Please hold a small centrifugal blower upright on the robot's steel deck, facing the air intake.

Datum: the deck's top and the blower's back plane, on the blower's centreline.
- The blower weighs 180 g and its axis is 52 mm above the deck. Two ears, 2 mm thick, take M4 screws: one 38 mm to the right of the axis and 38 mm above it, one 38 mm to the left and 38 mm below, seen from the intake side. The screws go in from that side, and nobody should have to hold loose nuts behind, under the basin's rim.
- The deck has M5 threads 30 mm to each side, 21 mm behind the back plane.
- A basin stands behind. On the centreline its wall is 31 mm from the back plane at the foot and 26 mm at the top; its rim, from 102 mm above the deck upward, is 3 mm away.

Allow 5 g. Disinfectant may drip here. 300 a year.

At 5 g the blower pulls with only 0.18 x 9.81 x 5 = 9 N, so strength doesn't set the thickness. The threads do. Without loose nuts, the M4 screws need threads in the sheet itself, and 4 mm of steel gives them more than five turns.

The part is one angle of mild steel, laser-cut, bent once, drilled and tapped. Its face is 96 mm wide, which leaves 8 mm outside each M4 hole. It is 99 mm high: the upper hole lies 52 + 38 = 90 mm above the deck, and the top edge stays 3 mm under the basin's rim.

The foot points away from the blower and is 28 mm long, so it ends 3 mm short of the basin's wall. Two 5.5 mm holes take the deck's screws. Powder coating protects the steel from drips.

The part in OpenSCAD (millimetres):

```openscad
// Blower stand.

$fn = 96;

INTAKE_Z = 388;
DECK_Z = 330;
DECK_T = 6;
DECK_TOP = DECK_Z + DECK_T;
CLEAR_5 = 5.5;  // ISO 273, medium
BLOWER_Y = 144;
BLOWER_EAR = 38;
STAND_T = 4;
STAND_W = 96;
STAND_FOOT = 28;
STAND_H = 99;
STAND_BOLT = [30, 123];
SIDES = [-1, 1];
STAND_BOLTS = [for (side = SIDES) [side * STAND_BOLT[0], STAND_BOLT[1]]];
BLOWER_EARS = [[-BLOWER_EAR, BLOWER_EAR], [BLOWER_EAR, -BLOWER_EAR]];  // x and height, from the blower's axis

eps = 0.01;

function arc(centre, r, from, to, steps = 24) =
    [for (i = [0 : steps])
        let (a = from + (to - from) * i / steps)
        centre + r * [cos(a), sin(a)]];

// Circles of one diameter, at the given places.
module discs(d, places) {
    for (p = places)
        translate(p) circle(d = d);
}

// Its face is y = 0, and its foot lies on z = 0.
module angle_bracket(t, wide, foot, high) {
    bend = [-2 * t, 2 * t];
    rotate([90, 0, 90])
        linear_extrude(wide, center = true)
            polygon(concat(
                [[-foot, 0]],
                arc(bend, 2 * t, 270, 360),
                [[0, high], [-t, high]],
                arc(bend, t, 360, 270),
                [[-foot, t]]
            ));
}

module stand() {
    t = STAND_T;
    difference() {
        angle_bracket(t, STAND_W, STAND_FOOT, STAND_H);

        translate([0, -BLOWER_Y, -eps])
            linear_extrude(t + 2 * eps)
                discs(CLEAR_5, STAND_BOLTS);

        translate([0, eps, INTAKE_Z - DECK_TOP])
            rotate([90, 0, 0])
                linear_extrude(t + 2 * eps)
                    discs(4, BLOWER_EARS);
    }
}

stand();
```
